A motor's rear ball bearing, 72 mm outside and 19 mm wide, has to slide along its seat as the shaft grows, in a die-cast aluminium hub that reaches 110 °C and would loosen round it. Design the liner between the two for 3,000 motors a year: the hub is bored to 78 mm and 24.5 mm deep, and the bearing's front face lies 1 mm inside the mouth. Behind the bearing a wave spring, 71.5 by 62 mm and 3 mm high when fitted, pushes it forward with 150 N and must not wear into aluminium. The bearing carries 660 N radially, and the liner may never turn or creep in the hub.

Steel grows with the bearing, so the sliding fit changes little from cold to hot. As the hot hub eases its squeeze, the bore opens by about 0.02 mm, which takes the play from 0.02 to 0.04 mm at 110 °C; a bare aluminium seat would open by 72 × 10e-6 × 90 = 0.065 mm. I turn the liner from C45 hollow bar, with a wall of about 3 mm.

The outside is 78.16 mm. The aluminium outgrows it by about 78 × 10e-6 × 90 = 0.07 mm at 110 °C, so 0.09 mm of the 0.16 mm grip is left. The liner goes in chilled, with the hub hot, and a lead-in at the rear of its outside guides it.

The bore is 72.02 mm. The shrink fit closes it, so it is finished last, in the hub, where it can also be cut true to the bracket.

At the rear a 1.5 mm lip reaches in to 60 mm. The spring's 62 mm bore lies wholly on it, and steel bears on steel. From the front, 1 + 19 + 3 + 1.5 mm make up the 24.5 mm depth.

CAD program (build123d, mm):

```python
"""Bearing sleeve."""

from build123d import *

LEAD_IN = 0.5
BEARING_PLAY = 0.02
REAR_BEARING = (30, 72, 19, 12)
SLEEVE_D, SLEEVE_L, SLEEVE_LIP, SLEEVE_LIP_D = 78, 24.5, 1.5, 60
SLEEVE_SHRINK = 0.16  # H7/x7: the hub outgrows the sleeve by 0.07 at 110 C, where the loosest fit still carries 90 N m


def half_section(points):
    """A half section for revolving about z, from (radius, z) or (radius, z, fillet) corners."""
    with BuildSketch() as section:
        with BuildLine():
            Polyline(*[p[:2] for p in points], close=True)
        make_face()
        for r, z, radius in (p for p in points if len(p) == 3):
            fillet(section.vertices().sort_by_distance((r, z, 0))[0], radius)
    return Plane.XZ * section.sketch


SLEEVE_R, SLEEVE_BORE_R = (SLEEVE_D + SLEEVE_SHRINK) / 2, (REAR_BEARING[1] + BEARING_PLAY) / 2  # the sleeve's bore is sized last, in the bracket: the bearing must slide
SLEEVE_OUTSIDE = [(SLEEVE_R - 0.3, 0), (SLEEVE_R, 0.3), (SLEEVE_R, SLEEVE_L - 1), (SLEEVE_R - LEAD_IN, SLEEVE_L)]
SLEEVE_INSIDE = [(SLEEVE_BORE_R + LEAD_IN, 0), (SLEEVE_BORE_R, LEAD_IN), (SLEEVE_BORE_R, SLEEVE_L - SLEEVE_LIP), (SLEEVE_LIP_D / 2, SLEEVE_L - SLEEVE_LIP), (SLEEVE_LIP_D / 2, SLEEVE_L)]

with BuildPart() as sleeve:
    revolve(half_section(SLEEVE_OUTSIDE + SLEEVE_INSIDE[::-1]), Axis.Z)

result = sleeve.part
```
